Second reduction gear of a hobby servo. Its 1.5 mm steel pin stands on a tower 7 mm across; z = 0 is the tower's top, on which the gear rests, and the pin reaches z 7.5.

Requirements:
- Driven by an 11-tooth pinion, module 0.3, 20 degrees, addendum 0.95, shift +0.35, 9.45 mm away, teeth from z -4.7 to -2.0, beside the tower.
- Discs on that neighbouring axis lie below z -4.7, and another pinion, 6.8 mm across, starts at z -2.0. Keep clear of both.
- Drives a 32-tooth wheel, module 0.45, 25 degrees, addendum 0.9, shift -0.3, also 9.45 mm away, teeth from z 3.2 to 6.2, with 28 N at stall. The wheel is dropped in from above.
- The cover's boss ends at z 6.45.
- Greased, 620 rpm, 300,000 a year.

The driving teeth lie below the tower's top and the driven ones above it, so the gear is shaped like a hat. The brim is the 52-tooth wheel, 1.7 mm thick, with 0.5 mm free above and below. The hollow crown clears the tower by about 0.5 mm all round, with walls of about 1 mm.

The 10-tooth pinion sits on top. Its roots see 28 / (3 x 0.45 x 0.4) = 52 MPa at stall. Acetal, yielding at about 65, carries that and runs on the steel pin without a bush.

The bore runs the whole 6.2 mm from tower to pinion end, which keeps the overhanging brim level. Only a boss 2.8 mm across touches the tower, so friction acts at a small radius.

It is injection moulded in one piece. Three gates under the crown's wall feed brim and crown evenly. The pinion's tips are chamfered at the top, where the next wheel slides in.

The part in CadQuery (millimetres):

```python
"""Gear 2. Heights are measured from the servo's bottom face: the tower's top, z = 0 in the brief, is at 27.8 here."""

import math
import cadquery as cq

LEAD_IN, BLEND = 0.3, 0.4  # chamfer of the pinion's tips, radius of the crown's corners


class Stage:
    def __init__(self, module, pinion, wheel, shift, pressure_angle, addendum):
        self.module, self.pinion, self.wheel = module, pinion, wheel
        self.shift = shift  # + on the pinion, - on the wheel
        self.pressure_angle, self.addendum = pressure_angle, addendum


STAGE_2 = Stage(0.3, 11, 52, 0.35, 20, 0.95)
STAGE_3 = Stage(0.45, 10, 32, 0.3, 25, 0.9)  # the more heavily loaded stage has stub teeth with broad roots
BACKLASH, TIP_CLEARANCE = 0.05, 0.25  # of a pair: in mm, in modules


def pinion_tip(stage):
    return stage.module * (stage.pinion / 2 + stage.addendum + stage.shift)


WHEEL_2_Z, PINION_2_Z = (23.6, 25.3), (30.5, 34)
CROWN_D, CROWN_TOP, HOLLOW_D, HOLLOW_TOP, HUB_2_D, THRUST_D = 10, 29.4, 7.8, 28.3, 5.9, 2.8  # the hat of gear 2
GEAR_BORE = 1.55  # a running fit on the pins as moulded, on ground core pins
BORE_LEAD_IN = 0.15
GEAR_GATES = 3
GEAR_GATE_D = 0.7
GATE_SINK = 0.2
GATE_2_R = 5
TOWER_TOP = 27.8


def turned(points):
    """A half section (radius, z), revolved about z."""
    return cq.Workplane("XZ").polyline(points).close().revolve(360, (0, 0, 0), (0, 1, 0))


def polar(r, a):
    return (r * math.cos(a), r * math.sin(a))


def teeth(z0, z1, stage, count, shift, first):
    """Involute spur teeth with full-round roots from z0 to z1; the first tooth points at the angle first."""
    module, alpha, step = stage.module, math.radians(stage.pressure_angle), 2 * math.pi / count
    pitch_r = module * count / 2
    base_r = pitch_r * math.cos(alpha)
    tip_r = pitch_r + module * (stage.addendum + shift)
    root_r = pitch_r - module * (stage.addendum + TIP_CLEARANCE - shift)

    def roll(r):
        return math.acos(min(base_r / r, 1))

    def half_angle(r):
        return (math.pi / 2 + 2 * shift * math.tan(alpha) - BACKLASH / module / 2) / count + math.tan(alpha) - alpha - math.tan(roll(r)) + roll(r)

    def round_root(r):
        """The radius down to which an arc reaches that is tangent to both flanks of a gap at r."""
        gap = step / 2 - half_angle(r)
        return r * (math.cos(roll(r)) - math.sin(gap)) / math.cos(roll(r) + gap)

    foot_r = min((root_r + module * k / 200 for k in range(200)), key=lambda r: abs(round_root(r) - root_r))
    radii = [foot_r + (tip_r - foot_r) * (k / 4) ** 1.5 for k in range(5)]
    foot, land = half_angle(foot_r), half_angle(tip_r)
    outline = cq.Workplane("XY", origin=(0, 0, z0)).moveTo(*polar(foot_r, math.radians(first) - foot))
    for k in range(count):
        a = math.radians(first) + k * step
        outline = (
            outline.spline([polar(r, a - half_angle(r)) for r in radii[1:]], includeCurrent=True)
            .threePointArc(polar(tip_r, a), polar(tip_r, a + land))
            .spline([polar(r, a + half_angle(r)) for r in radii[-2::-1]], includeCurrent=True)
            .threePointArc(polar(root_r, a + step / 2), polar(foot_r, a + step - foot))
        )
    return outline.close().extrude(z1 - z0)


# the wheel has a gap facing its pinion, the pinion a tooth pointing at its wheel
wheel = teeth(*WHEEL_2_Z, STAGE_2, STAGE_2.wheel, -STAGE_2.shift, 90 + 180 / STAGE_2.wheel)
pinion = teeth(*PINION_2_Z, STAGE_3, STAGE_3.pinion, STAGE_3.shift, 90)

# chamfers the pinion's tooth tips at its free end, to slide into mesh
tip, edge = pinion_tip(STAGE_3) + 0.05, LEAD_IN + 0.05
pinion = pinion.cut(turned([(tip - edge, PINION_2_Z[1]), (tip, PINION_2_Z[1]), (tip, PINION_2_Z[1] - edge)]))

crown = turned([
    (0, WHEEL_2_Z[1]),
    (CROWN_D / 2, WHEEL_2_Z[1]),
    (CROWN_D / 2 - 0.1, CROWN_TOP),
    (HUB_2_D / 2 + 0.05, CROWN_TOP),
    (HUB_2_D / 2, PINION_2_Z[0]),
    (0, PINION_2_Z[0]),
])

# the crown is hollow over the tower, and a small boss bears on the tower's top
hollow = turned([
    (0, WHEEL_2_Z[0]),
    (HOLLOW_D / 2 + 0.1, WHEEL_2_Z[0]),
    (HOLLOW_D / 2, HOLLOW_TOP),
    (0, HOLLOW_TOP),
])
thrust = cq.Workplane("XY", origin=(0, 0, TOWER_TOP)).circle(THRUST_D / 2).extrude(CROWN_TOP - TOWER_TOP)
gear = wheel.union(crown).union(pinion).cut(hollow).union(thrust)

corners = [(WHEEL_2_Z[1], CROWN_D), (CROWN_TOP, CROWN_D), (CROWN_TOP, HUB_2_D), (HOLLOW_TOP, HOLLOW_D)]  # height, diameter
gear = (
    gear.edges("%CIRCLE")
    .filter(lambda e: any(abs(e.Center().z - z) < 0.01 and abs(2 * e.radius() - d) < 0.3 for z, d in corners))
    .fillet(BLEND)
)

# the bore, with a lead-in at its mouth
gear = gear.cut(turned([
    (0, TOWER_TOP),
    (GEAR_BORE / 2 + BORE_LEAD_IN, TOWER_TOP),
    (GEAR_BORE / 2, TOWER_TOP + BORE_LEAD_IN),
    (GEAR_BORE / 2, PINION_2_Z[1]),
    (0, PINION_2_Z[1]),
]))

# dimples in the wheel's lower face, evenly round the axis, each with what is left of its gate
mouth, floor = WHEEL_2_Z[0], WHEEL_2_Z[0] + GATE_SINK
dimple = turned([
    (0, mouth),
    (GEAR_GATE_D / 2 + 0.4, mouth),
    (GEAR_GATE_D / 2 + 0.3, floor),
    (GEAR_GATE_D / 2, floor),
    (GEAR_GATE_D / 2, (mouth + floor) / 2),
    (0, (mouth + floor) / 2),
]).translate((GATE_2_R, 0, 0))
for k in range(GEAR_GATES):
    gear = gear.cut(dimple.rotate((0, 0, 0), (0, 0, 1), 360 * k / GEAR_GATES))

result = gear
```
